Please close the two open ends of the control nose, a hollow aluminium profile along the front of the machine. Behind the ends are push-button terminals and leads that fingers mustn't reach.

Coordinates are in mm from the profile's lower rear corner, forward negative, then height. The outline runs (0, 0), (0, 115), (−20, 115), (−60, 75), (−60, 39), (−43, 39), (−43, 0). Each end has six M3 threads, at (−17, 109), (−7, 78), (−7, 33), (−54, 73), (−54, 45) and (−37, 6).

Operators brush past these ends all day, so there must be no sharp edge and no coat that chips. There is no load beyond a knock. Nothing limits the thickness outward. 300 a year.

A flat plate is enough: the profile already has threads all round its edge, so no flange is needed. I follow its outline exactly and round every corner by 1 mm, since the ends are within reach of hands and sleeves.

At 2 mm the sheet stays flat between screws that are at most about 50 mm apart. Six 3.4 mm holes take the M3 screws, and the one nearest an edge keeps about 4 mm of metal beside it.

I choose 304 stainless because it needs no paint, so there is nothing to chip where people rub against it. Three hundred pieces don't pay for a blanking tool, so they are laser-cut. Tumbling takes off the burr and softens the edges, and passivation finishes them. The plate is flat and has no countersinks, so one cut piece serves either end, turned over.

CAD program (CadQuery, mm):

```python
"""Nose cap."""

import cadquery as cq

BASE_H = 115
PANEL_T = 2
NOSE = [(0, 0), (0, BASE_H), (-20, BASE_H), (-60, 75), (-60, 39), (-43, 39), (-43, 0)]
NOSE_PORTS = [(-17, 109), (-7, 78), (-7, 33), (-54, 73), (-54, 45), (-37, 6)]
CLEAR = {3: 3.4, 4: 4.5, 5: 5.5, 6: 6.6}

cap = (
    cq.Workplane("XY")
    .polyline(NOSE)
    .close()
    .extrude(PANEL_T)
    .edges("|Z")
    .fillet(1)
    .faces(">Z")
    .workplane(origin=(0, 0, PANEL_T))
    .pushPoints(NOSE_PORTS)
    .hole(CLEAR[3])
)

result = cap
```
